One mop of a cleaning robot swings out sideways, and this part holds the upper pivot of its gearbox together with the small gear motor that draws it in. Positions are from the pivot's axis, x to the robot's right and y forward; heights are from the gearbox's top face. The gearbox has a round collar there, 28.5 mm across and 8 mm high. At its foot it turns on a 4 mm pin in a 4.2 mm hole, 21 to 25 mm below that face.

The motor stands upright at (28.2, -31.0) with its face at 10.4 mm, a 4 mm nose and two M1.6 screws 9 mm apart. Its crank, with a throw of 12 mm, sweeps a radius of 15.6 mm up to 3.6 mm high, with a 7 mm hub that rises to 6.8 mm. Stalled, the motor pushes with 33 N. Two 4 mm reflective switches look down at the crank from 10.7 mm off its axis, at 4° and 167° from x. Two posts, 5 mm high, take 2.9 mm screws at (-20.5, 14.8) and (56.5, -27.7). We build 100,000 robots a year.

Pivot and crank must keep their distance under 33 N, so one moulding carries both. It is a 2 mm plate that lies on the two posts, with arms only where something has to be reached.

Round the pivot a ring hangs down to 0.2 mm above the gearbox. Its bore of 28.75 mm leaves the collar 0.25 mm of play over a height of 6.8 mm. Alone, that would let the gearbox lean by 2.1° either way (0.25 / 6.8). The pin at its foot keeps it upright: with 0.2 mm of play there, and 32 mm from the ring's top to the foot of the pin's hole, it leans by 0.4° at most (0.225 / 32).

The motor's face lies above the plate, so it stands on a hollow plinth. The crank's hub turns inside that hollow, and the two M1.6 screws go in from below before the crank is fitted. The plate itself clears the sweeping crank by 1.4 mm.

Two 2.5 mm holes let the switches, glued on top, see the crank at both ends of its travel. PA6-GF30 is stiff at 2 mm. All features point up or down, so the injection mould needs no slides.

The part in build123d (millimetres):

```python
"""Swing bracket, drawn in its place in the robot: the pivot's axis stands at x = 86.5, y = -44.3, and the gearbox's top face lies at z = 52."""

import math
from build123d import *

def polar(r, degrees, centre=(0, 0)):
    return centre[0] + r * math.cos(math.radians(degrees)), centre[1] + r * math.sin(math.radians(degrees))


def both(*places):
    """Each place and its mirror image."""
    return [(s * p[0], *p[1:]) for p in places for s in (1, -1)]


WALL = 2.0
DRAFT = 0.6
PLAY = 0.2
SCREW = 2.9
MODULE = 0.6
PINION = 14
GEAR = 54
STAGE = MODULE * (PINION + GEAR) / 2
ARM = 3 * STAGE
CASE_R = 19.5
N20_SCREWS = both((4.5, 0))
BARREL_D = 29.0
MOP_IN = (73, -104)
MOP_OUT = (114, -99)
SWING = 2 * math.degrees(math.asin(math.dist(MOP_IN, MOP_OUT) / 2 / ARM))
SWING_OUT = math.degrees(math.atan2(MOP_OUT[1] - MOP_IN[1], MOP_OUT[0] - MOP_IN[0])) - 90 + SWING / 2
SWING_PIVOT = polar(-ARM, SWING_OUT, MOP_OUT)
MOP_FACE = 52.0
BRACKET_Z = 57.0
BRACKET_SCREWS = [(66, -29.5), (143, -72)]
CRANK_PIN_D, CRANK_REACH, CRANK_THROW, CRANK_FACE = 6.0, 24.0, 12.0, 62.4
ALONG_Y = Plane.XZ  # sketch in x and z, heights along y


def disc(d, *places):
    with BuildSketch() as s:
        with Locations(*[tuple(p[:2]) for p in places or [(0, 0)]]):
            Circle(d / 2)
    return s.sketch


def slot(a, b, width):
    with BuildSketch() as s:
        SlotCenterPoint(((a[0] + b[0]) / 2, (a[1] + b[1]) / 2), b, width)
    return s.sketch


def merged(*shapes, less=(), within=None):
    with BuildSketch() as s:
        for shape in shapes:
            add(shape)
        for shape in less:
            add(shape, mode=Mode.SUBTRACT)
        if within:
            add(within, mode=Mode.INTERSECT)
    return s.sketch


def prism(sketch, start, end, on=Plane.XY, draft=DRAFT, nose=0.0):
    """The sketch extruded from start to end. It has its size at start and narrows by the draft; walls to 3 mm need none. nose: the radius round its end."""
    solids = []
    for face in sketch.faces():
        face = face if face.normal_at().Z > 0 else -face
        way = -1 if on is ALONG_Y else 1
        foot = on.offset(way * start)
        solid = Solid.extrude(face.moved(foot.location), on.z_dir * (way * (end - start)))
        if draft and abs(end - start) > 3.001:
            flanks = [f for f in solid.faces() if abs(f.normal_at().dot(on.z_dir)) < 0.5]
            solid = solid.draft(flanks, Plane(foot.origin, z_dir=on.z_dir * (way * (end - start))), draft)
        if nose:
            solid = solid.fillet(nose, solid.faces().sort_by(Axis(foot.origin, on.z_dir * (way * (end - start))))[-1].edges())
        solids.append(solid)
    return Compound(solids)


def pad(sketch, start, end, on=Plane.XY, draft=DRAFT, nose=0.0):
    add(prism(sketch, start, end, on, draft, nose))


def pocket(sketch, start, end, on=Plane.XY, draft=DRAFT, nose=0.0):
    add(prism(sketch, start, end, on, draft, nose), mode=Mode.SUBTRACT)


def bore(d, places, start, end, on=Plane.XY):
    """Pin holes and seats, which have no draft."""
    pocket(disc(d, *places), start, end, on, 0)


FLANK = CASE_R - 0.1 + CRANK_PIN_D / 2
CRANK = polar(FLANK + CRANK_THROW, SWING_OUT - SWING + 90, polar(CRANK_REACH, SWING_OUT - SWING, SWING_PIVOT))
CRANK_RISE = FLANK + CRANK_REACH * math.sin(math.radians(SWING)) - (FLANK + CRANK_THROW) * math.cos(math.radians(SWING))
CRANK_ANGLE = SWING_OUT + 90 - math.degrees(math.acos(CRANK_RISE / CRANK_THROW))
CRANK_TURN = CRANK_ANGLE - (SWING_OUT - SWING - 90)
SWING_EYES = [polar(10.7, CRANK_ANGLE - turn, CRANK) for turn in (0, CRANK_TURN)]


def gear_motor_seat(at, foot, face):
    """A hollow plinth, to which an N20 is screwed from inside."""
    pad(disc(16.8, at), foot + 0.5, face)
    pocket(disc(13.2, at), foot, face - WALL)
    bore(4 + PLAY, [at], face, face - WALL)
    bore(1.8, [(at[0] + x, at[1]) for x, _ in N20_SCREWS], face, face - WALL)


with BuildPart() as p:
    pad(merged(disc(36, SWING_PIVOT), slot(BRACKET_SCREWS[0], SWING_PIVOT, 9), slot(SWING_PIVOT, CRANK, 22), *[slot(CRANK, place, 9) for place in SWING_EYES], slot(CRANK, BRACKET_SCREWS[1], 12)), BRACKET_Z, BRACKET_Z + WALL)
    pad(disc(BARREL_D + 3.2, SWING_PIVOT), BRACKET_Z, MOP_FACE + PLAY)
    pocket(disc(BARREL_D - 0.25, SWING_PIVOT), MOP_FACE, BRACKET_Z + WALL)
    gear_motor_seat(CRANK, BRACKET_Z, CRANK_FACE)
    bore(SCREW + 0.4, BRACKET_SCREWS, BRACKET_Z, BRACKET_Z + WALL)
    bore(2.5, SWING_EYES, BRACKET_Z, BRACKET_Z + WALL)

result = p.part
```
